The terminals of a transformer need a removable, sealable guard through which the wiring can be seen. Datum: centre of the case's flat top; heights above it; mm.

- Fits over a platform 58.4 x 30.2, with end walls 9 high and a middle block 30 wide, 6.6 high.
- Clears two terminal screws at x ±21, with heads 8 across, up to 11 high.
- Wires of 1.5 to 4 mm² leave at x ±24.2, to front or rear, from height 3. Unused exits stay closed.
- Held by one central M4 screw, its head 7 across and 5 high, its shank 12 long. The nut lies between heights 1.4 and 4.6.
- A sealing wire must pass through cover and screw head, whose hole is 2.1 above its seat.
- IP20, flammability V-0, 50,000 a year.

Visible wiring and V-0 lead to clear PC, injection moulded. The cover is 61.8 x 33.5 x 16 mm with 1.2 mm walls, which leaves about 0.5 mm round the platform and a ceiling at 14.8 mm, clear of the screws.

The middle sinks to a floor at 9.9 mm, so the screw's head stays below the top and its shank passes right through the nut. Under the floor a 7 mm collar stands on the block and takes the screw's force, so the thin floor is not bent.

Each long wall has two arched tabs. A 1 mm slit surrounds each, crossed by five 0.6 mm bridges that break by hand. The opening is then 5.4 mm wide, too narrow for a finger. Two 2 mm holes at 12.2 mm take the sealing wire. Slits and holes all lie in the long walls, so one slide on each side forms them.

The part in build123d (millimetres):

```python
"""Cover."""

from build123d import *

DRAFT, PLAY = 0.5, 0.1
BLOCK_H = 6.6
CLEAR_D = 4.4
COVER_W, COVER_D, COVER_H, COVER_T, COVER_R, COVER_DRAFT = 61.8, 33.5, 16, 1.2, 0.6, 1.5
WELL_FLOOR, WELL_FLOOR_W, WELL_TOP_W, WELL_D = 9.9, 25.6, 28.6, 30.8
DIP_W, DIP_H, DIP_R = 25, 1.7, 1.6
SEAL_HOLE, SEAL_Z = 2, 12.2
ARCH_X, ARCH_W, ARCH_H, ARCH_SLIT = 24.2, 5.4, 9.2, 1
BRIDGE, BRIDGE_ZS = 0.6, (1.7, 5.5)
KNOB_D = 7
ON_BASE = (Align.CENTER, Align.MIN)
STANDING = (Align.CENTER, Align.CENTER, Align.MIN)


def grown(size, by):
    return size[0] + 2 * by, size[1] + 2 * by


def drafted(outline, start, end, angle=DRAFT):
    """A prism that has the outline's size at z = start and narrows toward z = end."""
    with BuildPart() as prism:
        extrude(Pos(0, 0, start) * outline, end - start, dir=(0, 0, 1))
        sides = [face for face in prism.faces() if abs(face.normal_at().Z) < 0.5]
        draft(sides, Plane((0, 0, start), z_dir=(0, 0, end - start)), angle)
    return prism.part


def slab(size, start, end, angle=DRAFT):
    with BuildSketch() as outline:
        Rectangle(*size)
    return drafted(outline.sketch, start, end, angle)


def peg(diameter, start, end, angle=DRAFT):
    with BuildSketch() as outline:
        Circle(diameter / 2)
    return drafted(outline.sketch, start, end, angle)


def cover_well(grow, depth):
    """The sunken middle of the cover, with its sloping ends."""
    with BuildPart() as well:
        with BuildSketch(Plane.XY.offset(WELL_FLOOR - grow)):
            Rectangle(WELL_FLOOR_W + 2 * grow, depth - 2 * PLAY)
        with BuildSketch(Plane.XY.offset(COVER_H)):
            Rectangle(WELL_TOP_W + 2 * grow, depth)
        loft(ruled=True)
    return well.part


def cover_outside():
    """The cover before it is hollowed and pierced."""
    with BuildPart() as cover:
        add(slab((COVER_W, COVER_D), 0, COVER_H, COVER_DRAFT))
        fillet(cover.edges().group_by(Axis.Z)[1], COVER_R)
        fillet(cover.edges().group_by(Axis.Z)[-1], COVER_R / 2)
        add(cover_well(0, WELL_D), mode=Mode.SUBTRACT)
        with BuildSketch(Plane.XZ) as dip:  # the long walls dip beside the screw, with round shoulders
            with Locations((0, COVER_H)):
                Rectangle(DIP_W, 2 * DIP_H)
                Rectangle(COVER_W, DIP_H, align=ON_BASE)
            fillet(dip.vertices().group_by(Axis.Y)[1].sort_by(Axis.X)[1:3], DIP_R)
        extrude(amount=COVER_D, both=True, mode=Mode.SUBTRACT)
    return cover.part


def cover_hollow():
    with BuildPart() as room:
        add(slab(grown((COVER_W, COVER_D), -COVER_T), 0, COVER_H - COVER_T, COVER_DRAFT))
        add(cover_well(COVER_T, COVER_D), mode=Mode.SUBTRACT)
        fillet(room.edges().filter_by_position(Axis.Z, COVER_T, COVER_H), COVER_R / 2)
    return room.part


def knock_out():
    """The arched slit round a tab that hangs on five bridges."""
    with BuildSketch() as slit:
        SlotOverall(2 * ARCH_H, ARCH_W, rotation=90)
        SlotOverall(*grown((2 * ARCH_H, ARCH_W), -ARCH_SLIT), rotation=90, mode=Mode.SUBTRACT)
        with Locations([(0, z) for z in BRIDGE_ZS]):
            Rectangle(2 * ARCH_W, BRIDGE, mode=Mode.SUBTRACT)
        Rectangle(BRIDGE, COVER_H, align=ON_BASE, mode=Mode.SUBTRACT)
    return slit.sketch


with BuildPart() as cover:
    add(cover_outside())
    add(cover_hollow(), mode=Mode.SUBTRACT)
    add(peg(KNOB_D, WELL_FLOOR - COVER_T, BLOCK_H, COVER_DRAFT))  # collar that bears on the deck
    Cylinder(CLEAR_D / 2, COVER_H, align=STANDING, mode=Mode.SUBTRACT)
    with BuildSketch(Plane.XZ):
        with Locations((0, SEAL_Z)):
            Circle(SEAL_HOLE / 2)
        with GridLocations(2 * ARCH_X, 0, 2, 1):
            add(knock_out())
    extrude(amount=COVER_D, both=True, mode=Mode.SUBTRACT)

result = cover.part
```
